- Job: tie the tops of a cabinet's four posts together and hold a lift's upper guides.
- Datum: the lift screw's axis. Room inside the cabinet: 527 x 767 mm.
- Posts: steel pads below, each with two M8 screws from underneath, at (±198.5, ±343.5) and (±173.5, ±343.5).
- Four 35 mm shafts slide at (±195, ±280) in flanged ball bushings hung below: flange 64 mm square, four M8 on a 67 mm circle at 45°.
- Two fixed columns at (0, ±280) end in 18 mm spigots, 8 long, that need locating.
- The screw's top bearing and brake hang below on four M6, 70 mm circle at 45°.
- A 28 mm cable tube moves through at (110, 340).
- M4 screws from above, at (±254, 0), (±254, ±220) and (±120, ±370), fix the cabinet's top and the panels' flanges, which turn in over the plate.
- The top's M6 earth stud, with its nut and lead, hangs down into the plate's thickness at (85, -215).
- A cable clamp hangs below at (-10, 340) on two M4, at (-10, 319) and (-10, 361).
- Loads: 880 N sideways from the lifted load; 4.3 kN upward, shared by the bushings, if the lift overruns.
- 20 a year.

Guides, columns and screw must stand parallel, so one plate holds the tops of them all. It is laser-cut from 12 mm 6061, then drilled, reamed and tapped in a jig. At 524 x 760 mm it fits between the cabinet's panels, with 1.5 mm at each side and 3.5 mm at each end. It goes on before them, since their flanges turn in over it.

The thickness comes from the threads: posts and bushings are held by M8 screws tapped into the plate, and 12 mm gives them up to 1.5 diameters. An overrun pushes the plate up, with about 0.5 kN on each of the posts' eight screws.

The shafts pass through 39 mm holes with 2 mm all round, so only the bushings guide them. The columns' spigots enter two 18 mm holes. The cable tube has a 34 mm hole.

Between the screw and each pair of shafts the plate carries little. Two windows there, 260 x 150 mm with 30 mm corners, take out about 2.5 kg, and one of them gives room to the top's earth stud.

Ten M4 threads near the edge take the cabinet's top, and two more hold a cable clamp.

The part in CadQuery (millimetres):

```python
"""Deck."""

import math
import cadquery as cq

SKIN = 1.5  # cabinet sheet


def ring(count, circle_d, start=0):
    turns = [math.radians(start + k * 360 / count) for k in range(count)]
    return [(circle_d / 2 * math.cos(a), circle_d / 2 * math.sin(a)) for a in turns]


def row(count, pitch, middle=0):
    return [middle + (k - (count - 1) / 2) * pitch for k in range(count)]


def grid(us, vs):
    return [(u, v) for u in us for v in vs]


def both(value):
    return [value, -value]


def around(centres, points):
    return [(u + du, v + dv) for u, v in centres for du, dv in points]


POST = 40
PAD_BOLTS = grid([-40, -65], [0])
REAR_X, REAR_Y = 265, 385
SKIRT_X = 260
STAND_OFF = 20  # of the panels from their frame
REAR_POST_Y = REAR_Y - SKIN - STAND_OFF - POST / 2
REAR_POSTS = grid(both(SKIRT_X - SKIN - POST / 2), both(REAR_POST_Y))
DECK_T = 12
SIDE_SCREWS, END_SCREWS = grid(both(254), row(3, 220)), grid(both(120), both(370))
DECK_CABLE_AT = (110, 340)
DECK_CABLE_D = 34
SADDLE_AT, SADDLE_SCREWS = (-10, DECK_CABLE_AT[1]), grid([0], both(21))
SHAFT_D, SHAFTS = 35, grid(both(195), both(280))
COLUMNS, SPIGOT_D = grid([0], both(280)), 18  # two fixed columns carry a second level of bushings
BUSHING_BOLTS = ring(4, 67, 45)  # LMK35L
SUPPORT_BOLTS = ring(4, 70, 45)  # FK20 and FF20


def pad_bolts(posts):
    return [(x + math.copysign(1, x) * u, y + v) for x, y in posts for u, v in PAD_BOLTS]


windows = (
    cq.Workplane("XY")
    .pushPoints(grid([0], both((90 + 240) / 2)))
    .rect(2 * 130, 240 - 90)
    .extrude(DECK_T)
    .edges("|Z")
    .fillet(30)
)

deck = (
    cq.Workplane("XY")
    .rect(2 * (REAR_X - 3), 2 * (REAR_Y - 5))
    .extrude(DECK_T)
    .edges("|Z")
    .fillet(14)
    .cut(windows)
)

result = (
    deck.faces(">Z")
    .workplane(origin=(0, 0, DECK_T))
    .pushPoints(SHAFTS)
    .hole(SHAFT_D + 4)
    .pushPoints([DECK_CABLE_AT])
    .hole(DECK_CABLE_D)
    .pushPoints(pad_bolts(REAR_POSTS) + around(SHAFTS, BUSHING_BOLTS))
    .hole(8)
    .pushPoints(SUPPORT_BOLTS)
    .hole(6)
    .pushPoints(COLUMNS)
    .hole(SPIGOT_D)
    .pushPoints(SIDE_SCREWS + END_SCREWS + around([SADDLE_AT], SADDLE_SCREWS))
    .hole(4)
)
```
